Two joints of our robot turn a corner through a 1:1 right-angle gear pair with a 50 mm passage down the middle. This is the driven gear, the same in both joints: 6,000 a year.

Datum is the point where the two axes cross. The driving gear is a straight mitre gear of module 2, 40 teeth, 20° pressure angle and 7 mm face. Ours bolts to a hollow shaft whose end lies at 49, is 70 across outside and has eight M3 threads on a 60 circle. A 54 mm tube passes through. On the shaft, from 52, sits a bearing whose inner ring this gear must clamp, through a shim of nominally 0.3 mm that sets the mesh. In one joint a 78 mm lip seal runs on the gear's outside. Peak torque is 69 N m, in grease, reversing constantly. Play in the mesh should be 0.04 mm.

At the middle of the face the teeth work at a radius of 37.5 mm, so the peak is 69 / 0.0375 = 1,840 N. Spread over a 7 mm face that's about 330 MPa at the tooth root, which calls for a case-hardened tooth. I take 16MnCr5, turned from tube with the teeth milled, then hardened, ground and lapped with its partner. The two stay a pair.

The back is a shallow cup that slips over the shaft's end on a 70.005 bore, ground so the gear runs true. Its rim reaches 51.7 and presses shim and bearing ring together, while the cup's floor stays 0.2 mm off the shaft. That way the screws' whole force clamps the bearing, and changing the shim moves the gear.

The bore is 54.2, just clear of the tube. The hub's outside is ground to 78 as the seal's track. A 66 mm recess in front gives the eight screw heads a flat seat inside the teeth.

The part in CadQuery (millimetres):

```python
"""Ring gear."""

import math
import cadquery as cq

LEAD_IN = 0.5
CLOSE_PLAY = 0.005
NIP = 0.2  # what clamps a bearing ring stands this far off its other face, so that the ring takes the whole force
CLEAR = {3: 3.4, 4: 4.5, 5: 5.5, 6: 6.6, 8: 9, 10: 11, 16: 18}

SHIM_T = 0.3  # graded from 0.2 to 0.4 in steps of 0.02: the shims set the mesh of the mitre gears
MITRE_MODULE, MITRE_TEETH, MITRE_FACE, MITRE_BACKLASH = 2, 40, 7, 0.04  # case-hardened, lapped in pairs and shimmed to 3.4 minutes of arc; run-out swings it by 0.025
MITRE_RECESS, MITRE_PRESSURE = 66, 20
RING_GEAR_Z, RING_GEAR_CIRCLE, RING_GEAR_HUB = (38, 49, 52), 60, 78  # screw seat, shaft's end, bearing's face
SHAFT_END_D, TUBE_D = 70, 54


def broken(profile):
    """A profile with its marked corners chamfered."""
    points = []
    for before, (r, z, *size), after in zip(profile[-1:] + profile, profile, profile[1:] + profile[:1]):
        for other in (before, after) if size else ():
            reach = size[0] / math.hypot(other[0] - r, other[1] - z)
            points.append((r + (other[0] - r) * reach, z + (other[1] - z) * reach))
        points += [] if size else [(r, z)]
    return points


SHAFT_END, SHAFT_RIM = RING_GEAR_Z[1:]
MITRE_R = MITRE_MODULE * MITRE_TEETH / 2
MITRE_CONE = MITRE_R * math.sqrt(2)
MITRE_TOE = 1 - MITRE_FACE / MITRE_CONE
MITRE_ROOT = 1.25 * MITRE_MODULE


def on_cone(height, share=1.0):
    """(r, z) of a point that far above the pitch cone at the heel, drawn in toward the apex."""
    return share * (MITRE_R + height / math.sqrt(2)), share * (MITRE_R - height / math.sqrt(2))


def gap_half(height):
    """Half the width of a tooth gap at the heel: the involute of the back cone's gear."""
    involute = lambda angle: math.tan(angle) - angle
    pressure, r = math.radians(MITRE_PRESSURE), MITRE_CONE + height
    return r * ((math.pi * MITRE_MODULE + MITRE_BACKLASH) / 4 / MITRE_CONE - involute(pressure) + involute(math.acos(MITRE_CONE * math.cos(pressure) / r)))


def mitre_gap():
    """One gap along x. Its root is as round as the cutter leaves it"""
    sections = []
    for share in (MITRE_TOE - 0.07, 1.04):
        at = lambda height, half: cq.Vector(on_cone(height, share)[0], half * share, on_cone(height, share)[1])
        heights = (-MITRE_MODULE, 0, MITRE_MODULE + 0.4)
        left, right = ([at(h, side * gap_half(h)) for h in heights] for side in (1, -1))
        sections.append(cq.Wire.assembleEdges([
            cq.Edge.makeThreePointArc(*left),
            cq.Edge.makeLine(left[2], right[2]),
            cq.Edge.makeThreePointArc(*right[::-1]),
            cq.Edge.makeThreePointArc(right[0], at(-MITRE_ROOT, 0), left[0]),
        ]))
    return cq.Solid.makeLoft(sections, True)


MITRE_RIM = [(RING_GEAR_HUB / 2, 2 * MITRE_R - RING_GEAR_HUB / 2), on_cone(MITRE_MODULE), on_cone(MITRE_MODULE, MITRE_TOE),
             (MITRE_RECESS / 2, 2 * MITRE_R * MITRE_TOE - MITRE_RECESS / 2), (MITRE_RECESS / 2, RING_GEAR_Z[0])]
RING_GEAR_BORE, RING_GEAR_PILOT, RING_GEAR_RIM = TUBE_D + 0.2, SHAFT_END_D + CLOSE_PLAY, SHAFT_RIM - SHIM_T
RING_GEAR = broken([(RING_GEAR_BORE / 2, SHAFT_END - NIP), (RING_GEAR_PILOT / 2, SHAFT_END - NIP), (RING_GEAR_PILOT / 2, RING_GEAR_RIM, LEAD_IN), (RING_GEAR_HUB / 2, RING_GEAR_RIM, LEAD_IN),
                    *MITRE_RIM, (RING_GEAR_BORE / 2, RING_GEAR_Z[0], 0.2)])


def mitre_teeth():
    gap = mitre_gap()
    return cq.Compound.makeCompound(
        [gap.moved(cq.Location((0, 0, 0), (0, 0, 1), 360 * k / MITRE_TEETH)) for k in range(MITRE_TEETH)]
    )


holes = (
    cq.Workplane("XY", origin=(0, 0, RING_GEAR_Z[0] - 1))
    .polarArray(RING_GEAR_CIRCLE / 2, 22.5, 360, 8)
    .circle(CLEAR[3] / 2)
    .extrude(SHAFT_END - RING_GEAR_Z[0] + 1)
)

gear = (
    cq.Workplane("XZ")
    .polyline(RING_GEAR)
    .close()
    .revolve(360, (0, 0, 0), (0, 1, 0))
    .cut(holes)
    .cut(cq.Workplane(obj=mitre_teeth()))
)

result = gear
```
